Loose sealing sheets can slide sideways off a microplate before it is pressed. A sliding stop at each end of the plate limits this. Heights are from the drawer's tray.

- Channel in a fixed post: 9.2 mm wide, 3.2 mm deep, 30.5 mm high, standing on the tray and open toward the plate.
- Nothing may stand out of the channel, as the plate's nest lifts out 0.5 mm in front of it.
- Thumbscrew: M3, through a slot in the channel's floor, reaching 3 mm past that floor. Its axis can move up to 25.5 mm high.
- Plate tops: 18.4 mm for a standard plate, 27.6 mm for a PCR plate, 49 mm for the tallest. The stop must reach above each.
- With a standard plate the stop should work resting on the tray.
- Raised, it must pass under a bar 56.5 mm up.
- Wiped with 70% ethanol.
- Two per machine, 2,000 a year.

A flat strip is enough, since the post does the guiding. It is laser cut from 3.04 mm stainless 304, which withstands ethanol. That thickness stays 0.16 mm inside the channel's mouth and gives the thumbscrew six turns of M3 thread, so no separate nut is needed.

The strip is 8.8 mm wide, with 0.2 mm play a side in the channel. Its corners are rounded to 1 mm.

Its height of 34 mm puts the top 15.6 mm above a standard plate and 6.4 mm above a PCR plate while the strip rests on the tray, so the user raises it only for tall plates.

The tapped hole is 8.5 mm above the lower end. The screw can rise to 25.5 mm, so the strip lifts 17 mm and its top reaches 51 mm. At that height 13.5 mm of the strip is still in the channel, enough to keep it upright.

The tallest plate sets the height. A strip of 27.5 mm would do for a standard plate, but raised it would end 4.5 mm below the top of the tallest one and couldn't stop a sheet there. At 34 mm the raised strip ends 2 mm above that plate and 5.5 mm under the bar.

CAD program (CadQuery, mm):

```python
"""Sheet guide."""

import cadquery as cq

T_GUIDE = 3.04
CHANNEL = (3.2, 9.2)
THUMB_Z = 8.5
GUIDE_H = 34

guide = (
    cq.Workplane("YZ")
    .center(0, GUIDE_H / 2)
    .rect(CHANNEL[1] - 0.4, GUIDE_H)
    .extrude(-T_GUIDE)
    .edges("|X")
    .fillet(1)
    .faces(">X")
    .workplane(origin=(0, 0, THUMB_Z))
    .hole(3)
)

result = guide
```
